- One sheet of a servo motor's stator stack, which is 84 mm long. It carries the flux of an 8-pole rotor at up to 4,500 rpm, 300 Hz.
- Rotor: 50 mm across, on the same axis.
- Housing: 92 H7 bore, shrunk over the stack; 0.145 mm tight at least when cold.
- Twelve coils, one per tooth, first tooth at 0°. Each coil side needs about 47 mm² between radii 29 and 40 mm.
- A winding needle 2 mm wide enters between the coils from the bore.
- End insulators locate by three 1.6 mm pegs on an 87.5 mm circle, at 60°, 180° and 300°.
- 8,000 motors a year.

At 300 Hz thick sheet would heat up, so I use 0.35 mm M270-35A with bonding varnish; 240 sheets make the 84 mm. That is 1.92 million a year, which means a progressive die.

The bore is 51.5 mm and leaves 0.75 mm of air. The teeth have parallel flanks 7 mm apart, so the flux density stays even along them. At a tooth's peak, half of its flux turns each way into the yoke; a moment later, when two neighbours carry equal flux in opposite directions, the yoke between them takes 0.58 of that peak. At the teeth's flux density that asks for 4.0 mm, and the yoke has 3.9 at its thinnest, by the slots' corners. It runs about 3% denser than the teeth there, over a short way only, which I accept. Slot mouths are 3 mm wide for the 2 mm needle.

The three 1.9 mm peg holes lie behind teeth, where the iron is deepest. The outside is 92.18 mm, ground on the bonded stack to +0.03, because punched sheets alone would not hold the shrink fit. The program draws this finished size; the die punches 92.5 mm, which leaves about 0.15 mm a side to grind.

CAD program (build123d, mm):

```python
"""Stator lamination."""

import math
from build123d import *

SHEET = 0.35
STATOR_SEAT, STATOR_BORE, SLOTS = 92, 51.5, 12
STATOR_SHRINK = 0.18  # the housing goes on at 180 C; at 120 C it is still 0.04 tight at least, and holds over 150 N m
TOOTH, SLOT_MOUTH, SLOT_NECK, SLOT_TOP, SLOT_FLOOR, SLOT_R, SHOE_R = 7, 3, 26.8, 28.2, 41.7, 1, 0.6
PEG_PCD = 87.5
PEG_HOLE = 1.9
PEGS = 3
PEG_TURN = 60


def slope(degrees):
    return math.tan(math.radians(degrees))


def rounded(corners, plane=Plane.XY):
    """A polygon of (x, y) or (x, y, corner radius)."""
    with BuildSketch(plane) as sketch:
        Polygon(*[c[:2] for c in corners], align=None)
        for radius in sorted({c[2] for c in corners if len(c) > 2}):
            fillet([v for v in sketch.vertices() if any(c[2:] == (radius,) and math.dist(c[:2], (v.X, v.Y)) < 1e-6 for c in corners)], radius)
    return sketch.sketch


def slot_half_width(x):
    """Between two teeth with parallel flanks, at x along the slot's middle."""
    half = 180 / SLOTS
    return x * slope(half) - TOOTH / 2 / math.cos(math.radians(half))


def slot_corners():
    side = [(STATOR_BORE / 2 - 1, SLOT_MOUTH / 2), (SLOT_NECK, SLOT_MOUTH / 2), (SLOT_TOP, slot_half_width(SLOT_TOP), SHOE_R), (SLOT_FLOOR, slot_half_width(SLOT_FLOOR), SLOT_R)]
    return [(c[0], -c[1], *c[2:]) for c in side] + side[::-1]


with BuildPart() as sheet:
    with BuildSketch():
        Circle((STATOR_SEAT + STATOR_SHRINK) / 2)
        Circle(STATOR_BORE / 2, mode=Mode.SUBTRACT)
        with PolarLocations(0, SLOTS, 180 / SLOTS):
            add(rounded(slot_corners()), mode=Mode.SUBTRACT)
        with PolarLocations(PEG_PCD / 2, PEGS, PEG_TURN):
            Circle(PEG_HOLE / 2, mode=Mode.SUBTRACT)
    extrude(amount=SHEET)

result = sheet.part
```
